On each side of a toy's gearbox a crank gives a push rod 6 mm of stroke to swing an arm, at 55 rpm and with about 2.2 N in the rod. Measured outward from the gearbox's middle plane, the 2 mm knurled steel shaft ends at 11 mm, the housing has a 4.2 mm bearing hole from 7 mm to its outer face at 10.3 mm, and the rod, 2 mm thick with a 4.6 mm eye, runs from 12.6 to 14.6 mm. The rod must not come off its crank, and 200,000 cranks are needed a year.

Half the stroke gives a throw of 3 mm. Acetal suits it, because the crank is bearing and drive in one moulding.

- A 4 mm hub reaches through the housing and is the journal in the 4.2 mm hole. It is bored 1.94 mm to press onto the knurled shaft, so the steel doesn't run in the housing.
- The disc is 11 mm across and 1.9 mm thick. It sits 0.2 mm off the housing and 0.2 mm off the rod.
- The crank pin is 4.4 mm across, for 0.2 mm of play in the rod's eye, and 0.4 mm longer than the rod is thick. A washer-head screw on its end therefore holds the rod without clamping it.
- The 1.6 mm hole for that 2 mm screw runs on through the disc, so a 4 mm screw finds its full depth. It leaves 1.4 mm of wall in the pin.
- The torque is small: 2.2 N × 3 mm = 6.6 mN m.

CAD program (CadQuery, mm):

```python
"""Crank."""

import cadquery as cq

PLAY = 0.2
CRANK_SHAFT = 22
PRESS_D = 1.94
THROW = 3
BOX_OUT = 10.3
ROD_Y = 12.6
ROD_T = 2
CRANK_D = 11
CRANK_PIN = 4.4
CRANK_HUB = 4
PIN_SCREW = (2, 4)


def pin(x, d, start, end):
    """A round pin, boss or hole of diameter d along Y, from start to end."""
    return cq.Workplane("XZ", origin=(x, start, 0)).circle(d / 2).extrude(start - end)


crank = (
    pin(0, CRANK_D, BOX_OUT + PLAY, ROD_Y - PLAY)
    .union(pin(0, CRANK_HUB, BOX_OUT + 1, 6.3))
    .union(pin(THROW, CRANK_PIN, ROD_Y - 1, ROD_Y + ROD_T + PLAY))
    .cut(pin(THROW, 0.8 * PIN_SCREW[0], BOX_OUT + PLAY, 20))
    .cut(pin(0, PRESS_D, 5, CRANK_SHAFT / 2 + 0.1))
)

result = crank
```
